This part holds a 25 mm gearmotor behind a wheel's bearing block and takes its torque, 0.53 N m at most; the wheel's own load stays in the bearings. On the shaft's axis the motor has a boss 7 across and 2.5 high, and two M3 threads 17 apart that screws may enter by no more than 2 mm. The block, 40 wide, offers two M3 threads 32 apart at the same height, with a gap 24 wide and 9 deep between them for screw heads; the robot's floor lies 14 below the axis, the shaft slides into a hub that already runs in its bearings, and 400 are needed a year.

Only torque and the motor's own weight arrive here. The weight, 1 N some 35 behind the plate, bends it by a mere 0.035 N m, so a flat plate will do: 41 × 18 × 2.5 in 5052 aluminium, laser-cut. It ends 5 above the floor.

The hub fixes the axis, so the bracket must not. Its outer holes are 3.6 for M3, and the shaft centres the motor before those screws are tightened. The pilot hole is 7.3 round the 7 mm boss.

Screw depth is the delicate point. The seats of the motor's screws are spot-faced to leave 2.25 mm, so an M3 × 4 enters 1.75, short of the 2 mm limit. The torque asks 0.53 / 0.017 = 31 N of each screw. Tightened to 0.45 N m, a screw clamps with about 750 N and holds some 110 N by friction. The 6.5 mm spot faces fit the heads, which stay inside the 24 mm gap.

The model, in FreeCAD:

```python
"""Motor bracket. It carries the motor only. The shaft centres it in the hub before its screws are tightened."""

import FreeCAD as App
import Part
from FreeCAD import Vector

M3_LOOSE = 3.6  # where cut sheet meets another piece
MOTOR_HOLES = 17
BRACKET_T, BRACKET_H, BRACKET_HOLES, BRACKET_CORNER, MOTOR_PILOT = 2.5, 18, 32, 3, 7.3
MOTOR_SCREW_HOLE, MOTOR_SPOT_D, MOTOR_SEAT = 3.2, 6.5, 2.25  # spot-faced to this thickness, so that an M3 x 4 goes 1.75 into the motor, and 2 at the most
BLOCK_W = 40

length = BLOCK_W + 1
plate = Part.makeBox(length, BRACKET_H, BRACKET_T, Vector(-length / 2, -BRACKET_H / 2, 0))
corners = [e for e in plate.Edges if e.BoundBox.ZLength > BRACKET_T / 2]
plate = plate.makeFillet(BRACKET_CORNER, corners)

holes = [Part.makeCylinder(MOTOR_PILOT / 2, BRACKET_T + 2, Vector(0, 0, -1))]
for side in (-1, 1):
    x = side * BRACKET_HOLES / 2
    holes.append(Part.makeCylinder(M3_LOOSE / 2, BRACKET_T + 2, Vector(x, 0, -1)))
    x = side * MOTOR_HOLES / 2
    holes.append(Part.makeCylinder(MOTOR_SCREW_HOLE / 2, BRACKET_T + 2, Vector(x, 0, -1)))
    holes.append(Part.makeCylinder(MOTOR_SPOT_D / 2, BRACKET_T, Vector(x, 0, MOTOR_SEAT)))

bracket = plate
for hole in holes:
    bracket = bracket.cut(hole)

result = bracket
Part.show(result)
```
